Heights are from the top of the base frame, on which the post stands.

- Job: one of two rear uprights that carry the push handle of a welding cart.
- The handle's rails, 38.1 mm square, are welded to it from the front and from the inner side. The top ones finish flush at 1,023 mm.
- A side panel is fixed to its outer face by M5 screws at 112, 442 and 772 mm. The post's inside can't be reached after welding.
- In the right-hand post, two 6 mm cables enter on the inner side at 602 mm and leave at 37 mm.
- Load: 200 N forward at 1,004 mm.
- Used indoors. One part should serve left and right, 600 a year.

Treated as a cantilever, the post sees 200 N x 1,004 mm = 201 N m at its foot. Square tube of 38.1 x 2.1 mm has a section modulus of about 3,250 mm³, so the stress is 62 MPa, about a quarter of S235's yield. The tube also matches the rails' width and hides the cables.

It is sawn square to 1,023 mm and drilled. The outer wall has three 7 mm countersunk holes for M5 rivet nuts, because a 2.1 mm wall is too thin for a good thread and no nut can be held inside. The inner wall has two 20 mm cable ways, large enough for grommets. All these holes lie in the side walls, near the neutral axis of the push. Both posts get the cable ways, so a half turn makes a right post a left one. Two 9 mm spare holes sit higher in the outer wall.

The part in CadQuery (millimetres):

```python
"""Rear handle post. z = 0 is the middle of its length, and +x its outer side.

Constants that end in _Z or _ZS are heights from the ground; the top of the base frame is DECK_Z, 188.33.
"""

import cadquery as cq

RIVET_NUT_HOLE, RIVET_NUT_HEAD = 7, 8  # M5
RAIL = 50.8
POST = 38.1
HANDLE_WALL = 2.1
TUBE_R = 4
CASTOR_HIGH = 128
PAD_T = 9.53
RAIL_Z = CASTOR_HIGH + PAD_T
DECK_Z = RAIL_Z + RAIL
HANDLE_Z = 1211
REAR_SPARE_ZS = (1067, 1190)
WING_SCREW_ZS, POST_WAY_ZS = (300, 630, 960), (225, 790)  # in a rear post: the side panel's screws, and the ways of the cables that run inside it
POST_GROMMET_HOLE = 20


def square_tube(size, wall, long):
    inner = size - 2 * wall
    bore = cq.Workplane("XY").box(inner, inner, long).edges("|Z").fillet(TUBE_R - wall)
    return cq.Workplane("XY").box(size, size, long).edges("|Z").fillet(TUBE_R).cut(bore)


HANDLE_LONG = HANDLE_Z - DECK_Z
HANDLE_MID = DECK_Z + HANDLE_LONG / 2

outer_side = cq.Workplane("YZ", origin=(POST / 2, 0, 0))
inner_side = cq.Workplane("ZY", origin=(-POST / 2, 0, 0))

result = (
    square_tube(POST, HANDLE_WALL, HANDLE_LONG)
    .copyWorkplane(outer_side)
    .pushPoints([(0, z - HANDLE_MID) for z in REAR_SPARE_ZS])
    .hole(9, HANDLE_WALL)
    .copyWorkplane(outer_side)
    .pushPoints([(0, z - HANDLE_MID) for z in WING_SCREW_ZS])
    .cskHole(RIVET_NUT_HOLE, RIVET_NUT_HEAD, 90, HANDLE_WALL)
    .copyWorkplane(inner_side)
    .pushPoints([(z - HANDLE_MID, 0) for z in POST_WAY_ZS])
    .hole(POST_GROMMET_HOLE, HANDLE_WALL)
)
```
